A battery cell's relief valve needs its moving seal: shut in normal use, lifted by gas at about 0.33 MPa, shut again afterwards. Heights are from the sealing face when closed.

- Seat: a plastic bead, 12 mm inside and 13.2 mm outside diameter at its crest, to be dented 0.3 mm into the seal.
- Load: 41 N from a coil spring, 8.2 mm inside diameter, through a steel washer 16 × 8.4 × 1.6 mm whose underside lies at 3 mm.
- Guide: four legs on a circle of at least 16.5 mm.
- A fixed peg above, 7.5 mm across, has its end at 10.6 mm and must limit the lift.
- When open, at least 100 mm² must be free round the 12 mm hole.
- Carbonate electrolyte vapour, −20 to 55 °C.
- 100,000 pieces a year.

The seal has to take a dent and recover, in carbonate vapour, so it is EPDM, compression moulded. The tool parts at the top of the disc, which keeps flash off the sealing face.

The disc is 15.6 mm across and 3 mm thick. That covers the 13.2 mm bead with 1.2 mm to spare all round, and leaves at least 0.45 mm a side to the guide legs.

A spigot of 7.8 mm, tapered 2° for release, centres both washer and spring. Its height sets the lift. The free gap is π × 12 × (lift − 0.3), so 100 mm² needs 2.95 mm. The spigot therefore ends at 7.6 mm, 3 mm short of the peg, and meets it rubber to plastic. The flat face needs no alignment on the bead beyond what the legs give.

The model, in build123d:

```python
"""Vent plug."""

from build123d import *

PLUG_D = 15.6
PLUG_T = 3
BACKING_T = 1.6
SPIGOT_D = 7.8
SPIGOT_H = 3
UP = (Align.CENTER, Align.CENTER, Align.MIN)

with BuildPart() as part:
    Cylinder(PLUG_D / 2, PLUG_T, align=UP)
    with BuildSketch(Plane.XY.offset(PLUG_T)):
        Circle(SPIGOT_D / 2)
    extrude(amount=BACKING_T + SPIGOT_H, taper=2)

result = part.part
```
